Please design the turning top of a drone's outrunner motor. It joins propeller, shaft and magnet ring, and should move cooling air. Depths are below the propeller hub's seat.

- Hub: four M3 screws at (±8, ±12) mm, reaching 5.5 deep.
- Shaft: 12.03 mm, pressed in; its 16 mm head rests on the seat.
- Bearing spring: 12.3 to 16 mm diameter, at depth 9.
- Steel ring: 87 mm bore, 90 outside, upper edge at depth 4. It holds magnets from depth 8 down.
- Fixed coils: 56 to 76 mm diameter, up to depth 5.5. A fixed core of 48 mm reaches depth 10.

Peak torque is 5.7 N m, lift 147 N, speed 4,000 rpm. Air comes up through the coils and must get out above the ring. The motor meets spray, and cold down to -20 °C. Yearly need: 400.

The cap must be light and run true, so it is turned in 6061, with shaft bore and ring seat cut in one chucking. The air passages are then milled.

Twelve vanes hang under a 1.6 mm roof. They clear the coils by 1 mm and throw air out through gaps 2.4 mm high, just above the steel ring. Each widens from 2 mm at its nose to about 9 at the ring.

The vanes' heels are also the ring's seat. They are 87.1 mm across and press into the 87 mm bore over 3.3 mm, against a shoulder. The large 0.1 mm press is for frost: from 20 down to -20 °C aluminium shrinks about 0.038 mm more than steel over this diameter.

A solid 36 mm pad in the middle gives the hub's screws 7.8 mm of thread. Below it a 16 mm foot reaches down to the bearing's spring.

The model, in CadQuery:

```python
"""Bell cap. Its vanes draw air up through the windings and throw it out under the rim; their heels are pressed into the rotor ring.
The propeller hub's seat lies at z = 40, with z upward, so a depth d in the brief is z = 40 - d."""

import cadquery as cq

SIDES = (1, -1)
LEAD_IN = 0.5
POD_D = 90
SHAFT_D = 12
BEARING_TOP = 30
SHAFT_HEAD_D = 16
PRELOAD_SPRING = (12.3, 16, 1)
RING_BORE = 87
RING_TOP = 36
RING_PRESS = 0.1  # the steel ring stays tight on the aluminium cap in frost
BELL_FOOT, BELL_LOW, BELL_ROOF, BELL_TOP = BEARING_TOP + PRELOAD_SPRING[2], 32.2, 38.4, 40
BELL_PAD_D, BELL_ROOM_D = 36, 83
VANES, VANE_FROM, VANE_LOW, VANE_NOSE, VANE_HEEL = 12, 24, 35.5, 2, 10
HUB_SPOTS = [(a * 8, b * 12) for a in SIDES for b in SIDES]


def level(z):
    return cq.Workplane("XY", origin=(0, 0, z))


# (diameter, z)
BELL_OUT = [(SHAFT_HEAD_D, BELL_FOOT), (SHAFT_HEAD_D, BELL_LOW), (RING_BORE - 0.6, BELL_LOW), (RING_BORE + RING_PRESS, BELL_LOW + LEAD_IN),
            (RING_BORE + RING_PRESS, RING_TOP), (POD_D, RING_TOP), (POD_D, BELL_TOP - 0.7), (POD_D - 3, BELL_TOP)]
BELL_IN = [(SHAFT_D + 0.6, BELL_FOOT), (SHAFT_D, BELL_FOOT + 0.3), (SHAFT_D, BELL_TOP - LEAD_IN), (SHAFT_D + 1, BELL_TOP)]

bell = (
    cq.Workplane("XZ")
    .polyline([(d / 2, z) for d, z in [*BELL_OUT, *reversed(BELL_IN)]])
    .close()
    .revolve(360, (0, 0), (0, 1))
)
room = level(BELL_LOW).circle(BELL_ROOM_D / 2).circle(BELL_PAD_D / 2).extrude(VANE_LOW - BELL_LOW)

vane = (
    level(BELL_LOW)
    .polyline([(VANE_FROM, -VANE_NOSE / 2), (POD_D / 2 + 1, -VANE_HEEL / 2), (POD_D / 2 + 1, VANE_HEEL / 2), (VANE_FROM, VANE_NOSE / 2)])
    .close()
    .extrude(BELL_ROOF - BELL_LOW)
)
# the air space between the vanes
gaps = level(BELL_LOW).circle(POD_D).circle(BELL_PAD_D / 2).extrude(BELL_ROOF - BELL_LOW)
for i in range(VANES):
    gaps = gaps.cut(vane.rotate((0, 0, 0), (0, 0, 1), i * 360 / VANES))

hub_holes = level(BELL_LOW).pushPoints(HUB_SPOTS).circle(3 / 2).extrude(BELL_TOP - BELL_LOW)

result = bell.cut(room).cut(gaps).cut(hub_holes)
```
